- Job: outer body of a folding rotor blade, two to a rotor, turning anticlockwise from above.
- Pivot: upright, 42 mm from the rotor axis, in a bronze bush 16 mm outside and 12 mm high, between thrust washers 12 mm apart. The hub's block stands 22 mm from the pivot. The blade folds at least 90° each way.
- Core: made first, round the bush. It fills the middle third of the blade wherever that is at least 3.9 mm thick, ends 2.7 mm inside the edges, and has 2.5 mm pips to both faces at radii of 200, 340 and 520 mm.
- Room: at the blade's height, the nearest fixed part is 743 mm from the rotor axis.
- Lift: 135 N at 1,850 rpm, 245 N at 2,500 rpm, for about 16 N m per rotor at the lower speed.
- Rain, dust, chemicals, sunlight.
- 1,600 a year.

Hover power falls as the rotor grows, so the blade runs out to 711 mm and leaves 32 mm to the nearest part.

I mould it in PA6-GF30 over the core. The root is 12 mm thick; with the core filling a third, each outer layer is about 4 mm and cools without voids.

At 2,500 rpm the whole blade, about 0.31 kg centred near 270 mm, pulls 0.31 × 0.27 × 262² = 5.7 kN. The eye is 40 mm across, which leaves 2 mm to the hub's block and 288 mm² beside the bush: 20 MPa.

The chord peaks at 95 mm, which is 88 mm in plan, at a radius of 160 mm. Pitch falls from 21.5° there to 8° at the tip, because the tip meets the air faster. Thickness falls to 2 mm, which keeps the pull down, and is greatest at a quarter of the chord, close to the lift.

In hover, lift over pull is 135 / 3,100, or 2.5°. I mould that rise in.

The part in build123d (millimetres):

```python
"""Blade CCW."""

import math
from functools import cache
from build123d import *

BLADE_X = 42
BLADE_EYE = 20
BLADE_T = 12
BLADE_BUSH_D = 16
BLADE_ROWS = [(54, 14, -14, 0, 11.6, 10.6), (70, 16, -16, 2, 11.6, 8), (86, 18, -26, 8, 12, 3.5), (106, 22, -40, 16, 12, 1.5),
              (130, 26, -54, 20.5, 12, 1), (160, 28, -60, 21.5, 12, 1), (200, 28, -58, 20.5, 11.5, 1), (260, 27, -52, 18.5, 10, 1),
              (340, 26, -43, 15, 8.5, 1), (430, 24, -34, 12, 7, 1), (520, 22, -26, 10.5, 5.5, 1), (600, 20, -19, 9, 4, 1),
              (660, 17, -13, 8.5, 3, 1), (695, 14, -9, 8, 2.4, 1), (711, 10, -6, 8, 2, 1)]
BLADE_NECK, BLADE_CAMBER, BLADE_GATE = 3, 0.06, 3.6     # the section where the neck ends; camber over chord; the gate's side
BLADE_CONE = 2.5                        # the blade rises from its second section at the angle that lift and pull give it in hover
CORE_FROM, CORE_COVER, CORE_PIP_D, CORE_PIPS = 3.9, 2.7, 2.5, ((200, 0.6), (340, 0.55), (520, 0.4))     # pips: radius, and share of the chord
UP = (0, 0, 1)
DOWN = (0, 0, -1)


def outline(points, plane=Plane.XY):
    """A closed sketch; a third number rounds that corner."""
    if sum(a[0] * b[1] - a[1] * b[0] for a, b in zip(points, [*points[1:], points[0]])) < 0:
        points = points[::-1]
    corners, edges = [], []
    for before, point, after in zip([points[-1], *points], points, [*points[1:], points[0]]):
        at, radius = Vector(point[:2]), point[2] if len(point) > 2 else 0
        u, v = (Vector(before[:2]) - at).normalized(), (Vector(after[:2]) - at).normalized()
        half = math.radians(u.get_angle(v)) / 2
        reach = radius / math.tan(half)
        corners.append((at + u * reach, at + v * reach))
        if radius:
            edges.append(Edge.make_three_point_arc(at + u * reach, at + (u + v).normalized() * (radius / math.sin(half) - radius), at + v * reach))
    edges += [Edge.make_line(a[1], b[0]) for a, b in zip(corners, [*corners[1:], corners[0]]) if (a[1] - b[0]).length > 1e-6]
    face = Face(Wire(edges))
    return plane * (face if face.normal_at().Z > 0 else -face)


def turned(profile):
    """A sketch of radius and height, to revolve about Z."""
    return outline(profile, Plane.XZ)


def rod(at, along, d, length):
    return Solid.make_cylinder(d / 2, length, Plane(at, z_dir=along))


def cone(at, along, d0, d1, length):
    return Solid.make_cone(d0 / 2, d1 / 2, length, Plane(at, z_dir=along))


def drafted(at, along, d, length, draft=1):
    """A boss or pin that narrows from d."""
    return cone(at, along, d, d - 2 * length * math.tan(math.radians(draft)), length)


def block(x0, x1, y0, y1, z0, z1):
    return Solid.make_box(x1 - x0, y1 - y0, z1 - z0, Plane((x0, y0, z0)))


def blade_thickness(row, t):
    """At that share of the chord; it is thickest at a quarter, which keeps the mass near the lift."""
    thick, land = row[4:]
    return land + (thick - land) * 3.08 * math.sqrt(t) * (1 - t) ** 1.5


def blade_point(row, hand, t, side=0):
    """On a section's back (side 1), face (-1) or mean line (0)."""
    radius, lead, trail, pitch = row[:4]
    y, rise = lead + (trail - lead) * t, max(radius - BLADE_ROWS[1][0], 0) * math.tan(math.radians(BLADE_CONE))
    mean = rise + (y + 8) * math.tan(math.radians(pitch)) + BLADE_CAMBER * min(pitch / 7, 1) * (lead - trail) * 4 * t * (1 - t)
    return Vector(radius - BLADE_X, hand * y, mean + side * blade_thickness(row, t) / 2)


def blade_line(row, hand, side, start=0, end=1):
    """Points from the leading to the trailing edge."""
    return [blade_point(row, hand, start + (end - start) * t, side) for t in (0, 0.04, 0.14, 0.3, 0.5, 0.7, 0.87, 1)]


def blade_spline(points):
    return Edge.make_spline(points, parameters=[0, 0.06, 0.16, 0.32, 0.51, 0.7, 0.87, 1])


def blade_layer(hand, spans, share, eye):
    """An eye, and a loft through that share of each section's thickness; with the bush's bore, and a stub where the gate is cut off."""
    sections, h, gate = [], share * BLADE_T / 2, BLADE_GATE / 2
    for row, span in zip(BLADE_ROWS, spans):
        back, face = blade_line(row, hand, share, *span), blade_line(row, hand, -share, *span)
        sections.append(Face(Wire([blade_spline(back), Edge.make_line(back[-1], face[-1]), blade_spline(face), Edge.make_line(face[0], back[0])])))
    with BuildPart() as layer:
        loft(sections[:BLADE_NECK + 1])
        loft(sections[BLADE_NECK:], ruled=share < 1)
        revolve(turned([(0, h), (eye - 0.2, h), (eye, 0), (eye - 0.2, -h), (0, -h)]), Axis.Z)
        add(block(-eye, 1 - eye, -gate, gate, -gate, gate))
        add(rod((0, 0, -h), UP, BLADE_BUSH_D, 2 * h), mode=Mode.SUBTRACT)
    return layer.part


@cache
def blade_skin(hand):
    """About its pivot, pointing to +x; hand 1 turns anticlockwise."""
    return blade_layer(hand, [(0, 1)] * len(BLADE_ROWS), 1, BLADE_EYE)


def core_spans():
    """Where the core begins and ends on each section's chord."""
    spans = []
    for row in BLADE_ROWS:
        margin = CORE_COVER / (row[1] - row[2])
        thick = [n / 100 for n in range(100) if margin <= n / 100 <= 1 - margin and blade_thickness(row, n / 100) >= CORE_FROM]
        spans += [(thick[0], thick[-1])] if thick else []
    return spans


@cache
def core_layer(hand):
    """With pips that stand out on both sides, and hold it in the second mould."""
    rows = {row[0]: row for row in BLADE_ROWS}
    with BuildPart() as core:
        add(blade_layer(hand, core_spans(), 1 / 3, BLADE_EYE - CORE_COVER))
        add([drafted(blade_point(rows[radius], hand, t), way, CORE_PIP_D, BLADE_T) for radius, t in CORE_PIPS for way in (UP, DOWN)])
    return core.part


def gate_rest():
    """What the cutter leaves of the core's gate."""
    end, gate = CORE_COVER - BLADE_EYE, BLADE_GATE / 2
    return block(end - 0.1, end, -gate, gate, -gate, gate)


hand = 1

with BuildPart() as part:
    add(blade_skin(hand))
    add([core_layer(hand), gate_rest()], mode=Mode.SUBTRACT)

result = part.part
```
